- Covers the cable entry of a network plug. The installer threads it on the cable and pushes it over the finished plug by hand; it must then stay on when the plug is pulled out by it.
- Distances in mm forward from the plug's rear face, heights from its contact face.
- Plug: metal-clad box, 11.68 × 6.6. Its rear face can take the stop at both sides, where it is flat from 4.84 to 5.02 from the centre line.
- Slot in the plug's underside: 9 wide, from 3.2 to 5.0 forward, through 0.2 sheet. Above the sheet it is clear up to 0.95 high, 8 wide, only from 3.2 to 3.9 forward.
- Latch lever above: 3.25 wide. Pressed, its end is 6.8 forward with its underside at 7.7, falling to about 7.45 at 9.2 forward.
- Cable: 4.57 to 5.84, round or pressed oval.
- Room: neighbouring plugs 15 apart; at most 6.15 behind the rear face.
- V-0, -40 to 85 °C, 2,000,000 a year.

It has to snap on without a tool, so it is a tough plastic tube: V-0 nylon 6, injection moulded with the core along the cable axis.

The outside is 13.72 × 9.0, which leaves 1.28 between neighbours at 15 spacing. The bore is 12.05 × 7.0 behind a wider lead-in. Four stop ribs let the plug in 9.18 deep, and the sleeve ends 2.72 behind it.

A barb 5 wide in the floor reaches 0.25 above the plug's underside, past the 0.2 sheet. Its square back stands 0.15 from the slot's rear edge. Two roof ribs press on the plug by 0.15 and keep the barb in. That square back faces the rear wall, so a key of steel through the wall has to form it.

The pressed lever dips below the sleeve's top, so a notch at least 4.4 wide and 3.6 long is open to the mouth. The 7.2 × 6.2 cable hole passes round and oval cable.

The part in CadQuery (millimetres):

```python
"""Sleeve: x runs back from its mouth, 9.18 forward of the plug's rear face; y and z from its axis, 3.3 above the contact face.

Places on the plug (NOSE_X, STRAP_X, SLOTS) run back from a line 23.0 forward of its rear face.
"""

from math import radians, tan
import cadquery as cq

DRAFT = 0.5
SLOPE = tan(radians(DRAFT))
HEIGHT = 6.6
LENGTH = 23.0
NOSE_X = -0.85
STRAP_X, STRAP_L, STRAP_SLOTS = 15.0, 3.0, (0.6, 1.8)  # along the plug; the sleeve's barb snaps into the rear slot
ROOM = 0.15
SLOTS = [(STRAP_X - STRAP_SLOTS[0], STRAP_X), (STRAP_X + STRAP_L, STRAP_X + STRAP_L + STRAP_SLOTS[1])]  # front and rear slot in the shield, the plug's metal cladding
FITTED_LENGTH = 26.57
SLEEVE_L, SLEEVE_W, SLEEVE_H, SLEEVE_R, SLEEVE_EDGE_R = 11.9, 13.72, 9.0, 0.8, 0.3
BORE_W, BORE_H, BORE_R, BORE_END_R = 12.05, 7.0, 0.25, 0.2
MOUTH_W, MOUTH_H, LEAD_IN = 12.8, 7.4, 1.2
LEVER_NOTCH_L, LEVER_NOTCH_W, NOTCH_CHAMFER = 3.6, 4.4, 0.25
LEAN = tan(radians(3.5))  # of the sides of notch and keyway, where steel shuts on steel
REAR_WALL, CABLE_HOLE = 1.0, (7.2, 6.2)  # for cable of 4.57 to 5.84, round or pressed oval
RIB_W, RIB_X, RIB_RAMP = 0.8, 4.5, 1.5
ROOF_RIB_Y, FLOOR_RIB_Y, GRIP = 2.2, 4.2, 0.15  # the roof gives by GRIP and keeps the barb pressed in
CATCH_W, CATCH_H, CATCH_RAMP, CATCH_LAND = 5.0, 0.25, 1.6, 0.25
KEYWAY_H = 1.3  # through the rear wall, for the steel that forms the barb's square back
STOP_W, STOP_Y, STOP_PITCH = 0.6, 4.5, 2.6
SEAT = SLEEVE_L + LENGTH - NOSE_X - FITTED_LENGTH  # how deep the plug goes in
CATCH_X = SLOTS[1][1] - ROOM - (LENGTH - SEAT)


def rounded_rect(width, height, radius):
    return cq.Sketch().rect(width, height).vertices().fillet(radius)


def sleeve_outside():
    return (
        cq.Workplane("YZ")
        .placeSketch(rounded_rect(SLEEVE_W, SLEEVE_H, SLEEVE_R))
        .extrude(SLEEVE_L, taper=DRAFT)
        .faces(">X").edges().fillet(SLEEVE_EDGE_R)
    )


def keyway():
    """The way from behind to the barb's back."""
    run = SLEEVE_L - CATCH_X
    rear_h = KEYWAY_H + (LEAN + SLOPE) * run
    rear_z = -BORE_H / 2 - SLOPE * run + rear_h / 2
    return (
        cq.Workplane("YZ", origin=(CATCH_X, 0, (KEYWAY_H - BORE_H) / 2))
        .rect(CATCH_W, KEYWAY_H)
        .copyWorkplane(cq.Workplane("YZ", origin=(SLEEVE_L, 0, rear_z)))
        .rect(CATCH_W + 2 * LEAN * run, rear_h)
        .loft()
    )


def lever_notch():
    """The room for the pressed lever, in the sleeve's top."""
    side = LEVER_NOTCH_W / 2
    mouth = side + LEAN * (LEVER_NOTCH_L - NOTCH_CHAMFER)
    half = [(LEVER_NOTCH_L, side), (NOTCH_CHAMFER, mouth), (0, mouth + NOTCH_CHAMFER)]
    return (
        cq.Workplane("XY")
        .polyline(half + [(x, -y) for x, y in reversed(half)])
        .close()
        .extrude(SLEEVE_H)
    )


depth = SLEEVE_L - REAR_WALL
taper = 2 * SLOPE * (depth - LEAD_IN)
crest = CATCH_H - HEIGHT / 2

bore = (
    cq.Workplane("YZ")
    .placeSketch(
        rounded_rect(MOUTH_W, MOUTH_H, BORE_R),
        rounded_rect(BORE_W, BORE_H, BORE_R).moved(cq.Location(cq.Vector(0, 0, LEAD_IN))),
        rounded_rect(BORE_W - taper, BORE_H - taper, BORE_R).moved(cq.Location(cq.Vector(0, 0, depth))),
    )
    .loft(ruled=True)
    .faces(">X").edges().fillet(BORE_END_R)
)
cable_hole = cq.Workplane("YZ", origin=(depth, 0, 0)).slot2D(*CABLE_HOLE).extrude(REAR_WALL)
sleeve = sleeve_outside().cut(bore).cut(cable_hole).cut(lever_notch())

# Two ribs under the roof press the plug down on two in the floor
for rib_y, way, top in [(ROOF_RIB_Y, 1, HEIGHT / 2 - GRIP), (FLOOR_RIB_Y, -1, HEIGHT / 2)]:
    for y in (rib_y, -rib_y):
        rib = (
            cq.Workplane("XZ", origin=(0, y, 0))
            .polyline([
                (RIB_X, way * BORE_H / 2),
                (RIB_X + RIB_RAMP, way * top),
                (depth, way * top),
                (depth, way * BORE_H / 2),
            ])
            .close()
            .extrude(RIB_W / 2, both=True)
        )
        sleeve = sleeve.union(rib)

# A square-backed barb snaps into the shield's rear slot
barb = (
    cq.Workplane("XZ")
    .polyline([
        (CATCH_X - CATCH_RAMP, -BORE_H / 2),
        (CATCH_X, -BORE_H / 2),
        (CATCH_X, crest),
        (CATCH_X - CATCH_LAND, crest),
    ])
    .close()
    .extrude(CATCH_W / 2, both=True)
)
sleeve = sleeve.union(barb).cut(keyway())

# Four ribs as stops for the plug's rear face
stops = (
    cq.Workplane("YZ", origin=(SEAT, 0, 0))
    .rarray(STOP_Y + BORE_W / 2, STOP_PITCH, 2, 2)
    .rect(BORE_W / 2 - STOP_Y, STOP_W)
    .extrude(depth - SEAT)
)
result = sleeve.union(stops)
```
